The foot of a motor sleeve, 35 mm in diameter with a 0.5 mm chamfer on its lower edge, stands on a flat corner disc 66 mm across. Screws from below hold it down, but their holes have play. Design the piece that centres the foot and takes its side load, about 110 N when the robot falls on a wheel.

It lies on the corner disc, concentric with the sleeve. The corner disc offers two M4 threads, opposite each other, 25 mm from the axis. The M4 x 6 pan-head screws must get a proper grip in threads that begin 0.5 mm below the disc's face and are 3 mm long. The sleeve is lowered in from above after this piece is fixed.

A motor warms the joint, which stays below 70 °C. Make eight a year.

A plain ring does the job. It is 62 mm across, just inside the corner disc, and 2 mm thick. A 6 mm screw then passes 2 mm of ring and 0.5 mm of corner disc, and uses the full 3 mm of thread.

The bore is 35.2 mm, which locates the sleeve with 0.1 mm a side. A 0.5 mm lead-in on the upper edge guides the sleeve in. The chamfer on the foot takes another 0.5 mm at the bottom, so 1 mm of wall bears 110 N at 110 / (35 x 1) = 3.1 MPa.

Two 4.5 mm holes clear the screws. They leave the ring 0.25 mm of play a side, so it does not centre itself: before the screws are tightened, it is set with an even 2 mm of the corner disc showing all round. The grip of the screws then holds it. At a friction of 0.2 that takes 110 / (2 x 0.2) = 275 N from each, or a torque of about 0.2 x 4 x 275 = 220 N mm. If the warm plastic relaxes, the ring can slip 0.25 mm before its holes meet the screws. The ring is printed flat in PETG, because PLA would creep at this temperature, and eight a year do not justify a tool.

The part in CadQuery (millimetres):

```python
"""Flange disc. Screwed flat on the corner piece, it centres the sleeve's foot and takes its side load."""

import cadquery as cq

M4_CLEAR = 4.5
SNUG = 0.2
LEAD_IN = 0.5
FLANGE_D, FLANGE_T = 62, 2
FLANGE_SCREW_AT = 25
SLEEVE_D = 35

disc = (
    cq.Workplane("XY")
    .circle(FLANGE_D / 2)
    .circle((SLEEVE_D + SNUG) / 2)
    .extrude(FLANGE_T)
    .faces(">Z")
    .edges(cq.selectors.RadiusNthSelector(0))
    .chamfer(LEAD_IN)
    .faces(">Z")
    .workplane(origin=(0, 0, 0))
    .polarArray(FLANGE_SCREW_AT, 90, 360, 2)
    .hole(M4_CLEAR)
)

result = disc
```
